Each side of a crawler's camera lift swings on two pivots that this piece holds above a flat deck. From the deck's surface and the middle axle, M6 pivot studs seat 34 mm from the centre plane at 95 mm back, 33 mm up and at 50 mm back, 15 mm up, and a gas spring's M5 pin stands 15 mm forward, 8 mm up; the front stud brings up to 660 N, acting 50 mm from the centre plane. Moving rods reach out to 25.1 mm from that plane, and a screw head 13 mm across passes beside them, 24 mm up, from 32.5 mm back to 37.7 mm forward. It is wet work, and 300 pieces are needed a year.

The room between moving rods and stud seats sets the thickness: an 8 mm plate from 26 to 34 mm, milled from 6061-T6 and anodised.

Bosses of 10.5 mm radius surround both pivots and run down into one solid web. Ahead of them only a foot 8 mm high and a low ear for the spring remain, so the travelling screw head clears the ear by 2.5 mm.

The load acts 20 mm outside the plate's middle and can twist it with 660 N x 20 mm = 13 N m. Three M4 screws down through the foot clamp with about 7.5 kN, which over half the 8 mm width resists about 30 N m. Two dowels fix the position. All pivot holes go right through, so one piece fits either side.

The model, in CadQuery:

```python
"""Lift rail. Lies in x (forward from the middle axle) and y (up from the deck's surface, which is the top of its raised plinth); the same on both sides."""

import math
import cadquery as cq

THREADS = {2: (0.4, 2.4, 4.4), 2.5: (0.45, 2.9, 5), 3: (0.5, 3.4, 6), 4: (0.7, 4.5, 8), 5: (0.8, 5.5, 10), 6: (1, 6.6, 11), 8: (1.25, 9, 15)}
DOWEL_D, DOWEL_L, PRESS = 4, 10, 0.02  # a seat is bored or reamed PRESS under
AXLE_Z = 110
HULL_H = 78
DECK_Z = AXLE_Z + HULL_H / 2
DECK_T = 8
PLINTH_T = 6
PLINTH_Z = DECK_Z + DECK_T + PLINTH_T
REAR_PIVOT = (-95, 196)
FRONT_PIVOT = (-50, 178)
SPRING_FOOT = (15, 171)
SPRING_EAR_R = 7
RAIL_T = 8
RAIL_FOOT = 8
RAIL_ENDS = (-118, 38)
RAIL_BOSS_R = 10.5
RAIL_SCREWS, RAIL_DOWELS = (-113, -22, 32), (-72, -5)


def dowel_hole(d=DOWEL_D, depth=DOWEL_L / 2):
    """The cutter for a dowel's hole along +y: free and a little deeper in the piece that slips over it."""
    depth += 0.3
    r, drill_r, lead = (d + PRESS) / 2, (d - 0.2) / 2, 0.3
    tip = depth + 0.6 + drill_r * math.tan(math.radians(20))
    return (
        cq.Workplane("XY")
        .polyline([(0, 0), (r + lead, 0), (r, lead), (r, depth), (drill_r, depth), (drill_r, depth + 0.6), (0, tip)])
        .close()
        .revolve(360, (0, 0), (0, 1))
    )


def rim(centre, a):
    """The point on a pivot's boss at angle a."""
    return (centre[0] + RAIL_BOSS_R * math.cos(a), centre[1] + RAIL_BOSS_R * math.sin(a))


up = lambda p: (p[0], p[1] - PLINTH_Z)
rear, front, foot = up(REAR_PIVOT), up(FRONT_PIVOT), up(SPRING_FOOT)

# The web rises from the foot and wraps both pivots' bosses
slope = math.atan2(front[1] - rear[1], front[0] - rear[0]) + math.pi / 2
web = (
    cq.Workplane("XY")
    .moveTo(rear[0] - RAIL_BOSS_R, RAIL_FOOT / 2)
    .lineTo(*rim(rear, math.pi))
    .threePointArc(rim(rear, (math.pi + slope) / 2), rim(rear, slope))
    .lineTo(*rim(front, slope))
    .threePointArc(rim(front, slope / 2), rim(front, 0))
    .lineTo(front[0] + RAIL_BOSS_R, RAIL_FOOT / 2)
    .close()
    .extrude(RAIL_T)
)
ear = cq.Workplane("XY").center(*foot).circle(SPRING_EAR_R).extrude(RAIL_T)

rail = (
    cq.Workplane("XY")
    .center(sum(RAIL_ENDS) / 2, RAIL_FOOT / 2)
    .rect(RAIL_ENDS[1] - RAIL_ENDS[0], RAIL_FOOT)
    .extrude(RAIL_T)
    .union(web)
    .union(ear)
)
rail = (
    rail.edges("|Z")
    .edges(cq.selectors.BoxSelector((RAIL_ENDS[0] + 1, RAIL_FOOT - 0.01, 0), (RAIL_ENDS[1] - 1, RAIL_FOOT + 0.01, RAIL_T)))
    .fillet(3.2)
)

side = cq.Workplane("XY", origin=(0, 0, RAIL_T))
rail = rail.copyWorkplane(side).pushPoints([rear, front]).hole(6)
rail = rail.copyWorkplane(side).pushPoints([foot]).hole(5)

under = cq.Workplane("XZ", origin=(0, 0, RAIL_T / 2))
rail = rail.copyWorkplane(under).pushPoints([(x, 0) for x in RAIL_SCREWS]).hole(THREADS[4][1], RAIL_FOOT + 1)
for x in RAIL_DOWELS:
    rail = rail.cut(dowel_hole().translate((x, 0, RAIL_T / 2)))

result = rail
```
